Please design the link between a small walking robot's torso and its leg. One part serves both sides, 600 a year.

Datum: the vertical output axis of the torso's servo, at its tab plane; x points rearward. The servo's collar ends 10.5 mm down. Its single-arm horn ends 15.2 mm down, with a 7 mm hub and an arm 14.6 mm long, and the shaft has an M2 thread.

The leg's top block rolls about an x axis 31 mm down, from 15° inward to 35° outward. Its housing is 15.5 mm high and reaches from x = -17.5 to 3. A like horn ends at x = 18.2, and a 3 mm pin sticks out 2.4 mm in front.

Five leads with plugs of 2.44 × 7.62 mm rise behind the torso's servo into a port at x = 8.3 to 15. On one foot the part carries 4.9 N and a roll moment of 0.107 N m.

A U-shaped fork holds the leg's block from front and rear, so the weight does not hang on the roll servo's shaft alone. It is printed in ABS filament on its side. The layers then follow the U, and the arms can spring apart at assembly.

The web starts 10.8 mm down, 0.3 mm under the servo's collar, and is 5.5 mm thick. The torso's horn lies in its top, where the body's weight presses it into the seat. One M2 screw from below clamps web, horn and shaft.

The arms are 6 mm thick and 34 mm apart. The rear one takes the roll horn and a sunk screw, the front one has a blind hole for the pin. Ramps from the tips lead both in.

At 35° the block's top nears the web, and the web's 1.5 mm edge rounding leaves 0.3 mm. A slot of 8.6 × 8.4 mm passes each plug straight up.

The model, in CadQuery:

```python
"""Hip fork."""

import math
import cadquery as cq

CASE_UP = 6.5
COLLAR_H = 4
SPLINE_H = 3
COLLAR_TOP = CASE_UP + COLLAR_H
HORN_HUB = 7
HORN_ROOT = 5.4
HORN_TIP = 3.6
HORN_REACH = 14.6
HORN_TOP = COLLAR_TOP + SPLINE_H + 1.7
FORK_SCREW = (6, 4, 1.6)
SCREW_HOLE = 2.4
PLAY, LEAD_IN, LEAD_TAPER, EDGE = 0.2, 0.4, -35, 1.5
HUB_PLAY = 0.1
SLEEVE_D = 20.5
DOWEL_D = 3
DOWEL_OUT = 2.4
DOWEL_END = 0.4
ROLL_CATCH = (0.3, 1.2)
RAMP_L, RAMP_LEAD = 7.5, 0.8  # where the ramps of horn and pin begin, and how much deeper than the ends of horn and pin
FORK_GAP, HORN_FACE = 0.5, 13  # a fork's inner faces: off the sleeve's bottom, and over the tabs
IDLE_FACE = SLEEVE_D + FORK_GAP
FORK_W, FORK_T, FORK_R = 16, 6, 3
WEB_LOW, WEB_T = COLLAR_TOP + 0.3, 5.5  # the fork's web, from the tabs of the torso's servo
FORK_SEAT = WEB_LOW + WEB_T  # where the head of a screw through a fork bears
WEB_SLOT_X = 10.5
HIP_SLOT = (8.6, 8.4)
HIP_DROP = 31
ROLL_X = 3
SHIN_BLEND = 3


def seat(origin, along, output):
    """A place: z is output, and x is along."""
    return cq.Location(cq.Plane(origin=origin, xDir=along, normal=output))


YAW_HORN = seat((0, 0, 0), (-1, 0, 0), (0, 0, -1))
HIP_ROLL_HORN = seat((ROLL_X, 0, -HIP_DROP), (0, 0, 1), (1, 0, 0))


def horn_outline(height):
    tip = HORN_REACH - HORN_TIP / 2
    hub, root = HORN_HUB / 2, HORN_ROOT / 2
    # where the straight flanks of the arm leave the hub
    slope = (HORN_TIP / 2 - root) / tip
    square = 1 + slope**2
    x = (-root * slope + math.sqrt(hub**2 * square - root**2)) / square
    y = root + slope * x
    return (
        cq.Workplane("XY", origin=(0, 0, height))
        .moveTo(x, -y)
        .lineTo(tip, -HORN_TIP / 2)
        .threePointArc((HORN_REACH, 0), (tip, HORN_TIP / 2))
        .lineTo(x, y)
        .threePointArc((-hub, 0), (x, -y))
        .close()
    )


def cylinder(radius, start, height):
    return cq.Workplane("XY", origin=(0, 0, start)).circle(radius).extrude(height)


def ramp(width, face, end, catch):
    """The way of a horn or pin from an arm's tip. It begins deeper than the seat and rises to a catch, behind which the arm springs back"""
    crest, mouth = end - math.copysign(catch, end), end + math.copysign(RAMP_LEAD, end)
    return (
        cq.Workplane("XZ")
        .polyline([(0, face), (0, crest), (-width / 2, crest), (-RAMP_L, mouth), (-FORK_W, mouth), (-FORK_W, face)])
        .close()
        .extrude(width / 2, both=True)
    )


def horn_seat(catch):
    face = HORN_FACE - SHIN_BLEND
    return (
        horn_outline(face)
        .extrude(HORN_TOP - face)
        .union(cylinder(HORN_HUB / 2 + HUB_PLAY, face, HORN_TOP - face))
        .union(ramp(HORN_HUB + 2 * PLAY, HORN_FACE - LEAD_IN, HORN_TOP, catch))
    )


def snap_seats(horn_catch, pin_catch):
    """Blind seats in the two arms of a fork, into which horn and pin snap behind square catches."""
    return (
        horn_seat(horn_catch)
        .union(cylinder((DOWEL_D + PLAY) / 2, -SLEEVE_D, -(DOWEL_OUT + DOWEL_END)))
        .union(ramp(DOWEL_D + 2 * PLAY, -SLEEVE_D, -SLEEVE_D - DOWEL_OUT, pin_catch))
    )


def roll_seats():
    """A fork whose front is smooth: a screw from behind clamps arm and horn to the spline."""
    return (
        snap_seats(*ROLL_CATCH)
        .union(cylinder(SCREW_HOLE / 2, HORN_TOP, FORK_T))
        .union(cylinder(FORK_SCREW[1] / 2 + PLAY, FORK_SEAT, FORK_T))
    )


def web_seat(face, floor, slot):
    """A horn's seat from one face of a fork's web to its floor, and the slot for the leads."""
    spread = 2 * LEAD_IN * math.tan(math.radians(-LEAD_TAPER))
    lead_in = cq.Solid.makeLoft(
        [
            horn_outline(face + LEAD_IN).val(),
            horn_outline(face - LEAD_IN).offset2D(spread, "intersection").val(),
        ]
    )
    lead_slot = cq.Workplane("XY", origin=(-WEB_SLOT_X, 0, COLLAR_TOP)).rect(*slot).extrude(WEB_T + FORK_R)
    return horn_outline(floor).extrude(face - floor).union(lead_in).union(lead_slot)


def u_section(tabs, thick, back, web, reach):
    """A fork seen along its width: arms on both sides of a servo whose tabs lie at tabs, and a web from back down to back - web."""
    middle, span = tabs + (HORN_FACE - IDLE_FACE) / 2, HORN_FACE + IDLE_FACE
    inside = (
        cq.Workplane("XZ")
        .center(middle, back - web - reach)
        .rect(span, 2 * reach)
        .extrude(FORK_W, both=True)
        .edges("|Y and >Z")
        .fillet(FORK_R)
    )
    return (
        cq.Workplane("XZ")
        .center(middle, back - reach / 2)
        .rect(span + 2 * thick, reach)
        .extrude(FORK_W / 2, both=True)
        .edges("|Y and >Z")
        .fillet(FORK_R + min(thick, web) - 1)
        .cut(inside)
    )


fork = u_section(ROLL_X, FORK_T, -WEB_LOW, WEB_T, HIP_DROP).intersect(
    cq.Workplane("YZ").slot2D(2 * HIP_DROP + FORK_W, FORK_W, 90).extrude(HIP_DROP, both=True)
)
# all sharp edges, without the seams where the arms' round ends begin
fork = fork.edges("not |Y").filter(lambda e: abs(e.Center().z + HIP_DROP) > 0.01).fillet(EDGE)
fork = (
    fork.cut(web_seat(WEB_LOW, HORN_TOP, HIP_SLOT).val().moved(YAW_HORN))  # the body's weight presses the horn into its seat, and the screw clamps both
    .cut(cylinder(SCREW_HOLE / 2, 0, -HIP_DROP))
    .cut(roll_seats().val().moved(HIP_ROLL_HORN))
)

result = fork
```
